Cover the motor and wiring of an actuator on a home exercise machine. Heights are from the screw axis, lengths from the rear pin.

- The far side is already closed by a sheet wall that carries the electrics and stays in place. Its outer face is 26.1 mm from the axis, its top edge 59.5 mm up, and it runs from 27 to 168.6 mm. It has two M3 nuts 52 mm up, at 58 and 104 mm. The handset's cord and the supply socket pass out through it 48 mm up, at 130 and 156 mm, with collars that reach 55 mm up. Its foot turns in under the guide tube, 25.1 mm below the axis, from 31 to 140 mm, and ends 18 mm past the axis.
- At the rear the gear housing, 49 mm wide and 60.5 mm high, closes the opening from 27 to 45.5 mm, except at its top corners, which are rounded to 14 mm.
- The motor, 38 mm across, lies 40 mm up and reaches 111 mm with its tags. Wires and a board fill the space to 167 mm.
- A guide tube leaves forward along the axis, 16 mm to each side and above, with a keel down to -25 mm.
- The actuator rocks on the rear pin between two bracket cheeks. Their inner faces are 27.5 mm from the axis, and they reach 47.5 mm ahead of the pin and up to 28 mm above it.
- A technician must be able to remove the cover without unplugging anything.
- Patients may touch it; 2,000 a year.

Top, front and near side are missing, and all three can be folded from one blank. Underneath, the standing wall's foot and the guide tube leave slots no wider than 9 mm. I use 1.2 mm DC01, laser cut, tumbled so no edge is sharp, and powder coated. At this volume that avoids a moulding tool.

The cover is 143 mm long, from 27 to 170, and its top is at 62.2 mm, which leaves 0.5 mm over the gear housing. At the housing's two rounded corners a gap 5 mm across stays open, too narrow for a finger. On the far side a 6 mm lip laps over the standing wall, so the joint needs no exact edge. Between 50 and 112 mm the lip deepens to 16 mm for the two M3 screws; farther forward it must stay shallow, and clears the socket's collar by 1.3 mm. With those out, the cover lifts straight off and the wiring stays on its wall.

The front has a notch 35 mm wide and 17.2 mm up from the axis, open below, so it passes over the guide tube with a little over 1 mm to spare. The front stands 0.2 mm off the near wall's end, and where the folds meet, at both top front corners, a 2.4 mm relief stays open. The near wall also has two 6 mm holes, 40 mm apart. It passes the bracket's cheek with 1.4 mm to spare. The folds at both long edges of the top swing its lower edge, each by 0.75 mm for half a degree, and together that would touch the cheek. So the lower edge is gauged from the lip after folding and may stand out 0.75 mm at most, which leaves 0.65 mm for the coating and the actuator's side play on its pin.

CAD program (build123d, mm):

```python
"""Motor cover. Top, front and near wall; it lifts off after two screws on the far side.

The screw's axis is z, measured from the rear pin; y is up, and the far side is at -x.
"""

import math
from build123d import *

M3_HOLE = 3.4
PAD_Y = -25.1
COVER_T, COVER_BEND, COVER_WIDTH, COVER_TOP, COVER_FROM, COVER_TO, COVER_GAP = 1.2, 1.2, 52.2, 62.2, 27, 170, 0.2
COVER_NOTCH, COVER_NOTCH_TOP, COVER_NOTCH_R = 35, 17.2, 1.5
COVER_LIP, COVER_EAR, COVER_EAR_SPAN = 6, 16, (50, 112)  # the cover laps over its far wall
COVER_SCREWS = [(52, 58), (52, 104)]
COVER_HOLES, COVER_HOLE_Y, COVER_HOLE_D = (108, 148), 17, 6
COVER_EDGE = PAD_Y + COVER_BEND


def polar(radius, angle, centre=(0, 0)):
    return centre[0] + radius * math.cos(math.radians(angle)), centre[1] + radius * math.sin(math.radians(angle))


def bearing_of(a, b):
    return math.degrees(math.atan2(b[1] - a[1], b[0] - a[0]))


def folds(corners, thickness):
    """A bent strip as (straight, turn, inside radius) steps, from the corners (a, b, inside radius) of its middle line."""
    steps, used = [], 0
    for before, here, after in zip(corners, corners[1:], corners[2:]):
        turn = (bearing_of(here, after) - bearing_of(before, here) + 180) % 360 - 180
        setback = (here[2] + thickness / 2) * math.tan(math.radians(abs(turn) / 2))
        steps.append((math.dist(before[:2], here[:2]) - used - setback, turn, here[2]))
        used = setback
    return [*steps, (math.dist(corners[-2][:2], corners[-1][:2]) - used, 0, 0)]


def strip(corners, thickness):
    """The section of that strip."""
    with BuildSketch() as section:
        with BuildLine():
            ends = []
            for side in (thickness / 2, -thickness / 2):
                heading = bearing_of(corners[0], corners[1])
                start = spot = polar(side, heading + 90, corners[0])
                for straight, turn, radius in folds(corners, thickness):
                    if straight > 0.001:
                        Line(spot, spot := polar(straight, heading, spot))
                    if turn:
                        reach = math.copysign(radius + thickness / 2, turn) - side
                        centre = polar(reach, heading + 90, spot)
                        ThreePointArc(spot, polar(reach, heading - 90 + turn / 2, centre), spot := polar(reach, heading - 90 + turn, centre))
                        heading += turn
                ends.append((start, spot))
            for a, b in zip(*ends):
                Line(a, b)
        make_face()
    return section.sketch


fold, top = COVER_T + COVER_BEND, COVER_TOP - COVER_T / 2
near, far = (COVER_WIDTH - COVER_T) / 2, -(COVER_WIDTH + COVER_T) / 2
corner_y, corner_z, lip, ear = COVER_TOP - fold, COVER_TO - fold, COVER_TOP - COVER_LIP, COVER_TOP - COVER_EAR
section = strip([(far, ear, 0), (far, top, COVER_BEND), (near, top, COVER_BEND), (near, COVER_EDGE, 0)], COVER_T)
with BuildPart() as cover:
    extrude(Plane.XY.offset(COVER_FROM) * section, amount=corner_z - COVER_FROM, dir=(0, 0, 1))
    with BuildSketch(Plane.YZ):
        for low, high in ((COVER_FROM, COVER_EAR_SPAN[0]), (COVER_EAR_SPAN[1], COVER_TO)):
            Polygon((ear, low), (lip, low), (lip, high), (ear, high), align=None)
        with Locations(*COVER_SCREWS):
            Circle(M3_HOLE / 2)
    extrude(amount=-COVER_WIDTH, mode=Mode.SUBTRACT)
    with Locations((near, COVER_EDGE, corner_z)):
        Box(COVER_T, corner_y - COVER_EDGE, COVER_BEND - COVER_GAP, align=(Align.CENTER, Align.MIN, Align.MIN))  # closes the corner
    flap = [(top, corner_z, 0), (top, COVER_TO - COVER_T / 2, COVER_BEND), (corner_y, COVER_TO - COVER_T / 2, 0)]
    extrude(Plane.YZ.offset(COVER_BEND - COVER_WIDTH / 2) * strip(flap, COVER_T), amount=COVER_WIDTH - fold - COVER_BEND, dir=(1, 0, 0))
    with BuildSketch(Plane.XY.offset(COVER_TO)):
        with Locations((0, COVER_EDGE)):
            Rectangle(COVER_WIDTH, corner_y - COVER_EDGE, align=(Align.CENTER, Align.MIN))
            RectangleRounded(COVER_NOTCH, 2 * (COVER_NOTCH_TOP - COVER_EDGE), COVER_NOTCH_R, mode=Mode.SUBTRACT)
    extrude(amount=-COVER_T)
    with BuildSketch(Plane.YZ):
        with Locations(*[(COVER_HOLE_Y, z) for z in COVER_HOLES]):
            Circle(COVER_HOLE_D / 2)
    extrude(amount=COVER_WIDTH, mode=Mode.SUBTRACT)

result = cover.part
```
